- Levels the wheel units of a rail cart whose frame is not machined. One pack sits at each of 12 M12 bolts, so 600 packs a year.
- A pack makes up 0 to 4 mm, nominally 2 mm, in steps down to 0.05 mm.
- Must go in and out with the bolt slackened, not removed.
- At one unit it lies on a plate with bolts 65 mm across and 55 mm along from the centre. Countersunk screw heads reach 46.6 mm across from that centre, and the neighbouring pack begins at the centre line.
- At the others it lies on a block 30 mm wide that reaches 16 mm beyond the bolt one way and 54 mm the other.
- In service each bolt position carries about 4.7 kN besides the clamping force.
- Oily, sometimes damp; thickness must not change.

Changing a pack without removing the bolt calls for an open slot. I cut it 13.5 mm wide from one long side to the bolt's centre, so the leaf slides in sideways.

The outline is 30 × 70 mm with the bolt 16 mm from one end, which matches the support blocks exactly. On the plate the same outline runs from 50 to 80 mm across, 3.4 mm clear of the countersunk heads, and stops 1 mm short of the centre line. One shape therefore serves all twelve places.

About 1,820 mm² is left after the slot, so the 4.7 kN alone presses with only 2.6 MPa. The clamping force counts for more: a fully tightened M12 bolt of grade 8.8 gives about 40 kN, and most of it passes through the 440 mm² or so of leaf within 15 mm of the bolt's centre. Taken together there, 44.7 kN presses with about 100 MPa, half of the 210 MPa or so at which 304 yields, so the thickness holds. The leaf is laser-cut from 304 sheet, because it stays bare: paint would creep under the bolt and rust would change the height. Tumbling takes off the burr, which would otherwise hold the faces apart. The 2 mm leaf is the nominal one; thinner leaves have the same outline.

The model, in build123d:

```python
"""Shim."""

from functools import cache
from build123d import *

SHIM_W, SHIM_L, SHIM_T, SHIM_BOLT = 30, 70, 2, 16
CLEAR = {3: 3.4, 4: 4.5, 5: 5.5, 6: 6.6, 8: 9, 10: 11, 12: 13.5, 16: 17.5}


@cache
def make_shim():
    """Slotted, so that it slides in beside a slackened bolt."""
    with BuildPart() as shim:
        with BuildSketch():
            with Locations((0, SHIM_L / 2 - SHIM_BOLT)):
                RectangleRounded(SHIM_W, SHIM_L, 2)
            with Locations((-SHIM_W / 2, 0)):
                SlotCenterToCenter(SHIM_W, CLEAR[12], mode=Mode.SUBTRACT)
        extrude(amount=SHIM_T)
    return shim.part


result = make_shim()
```
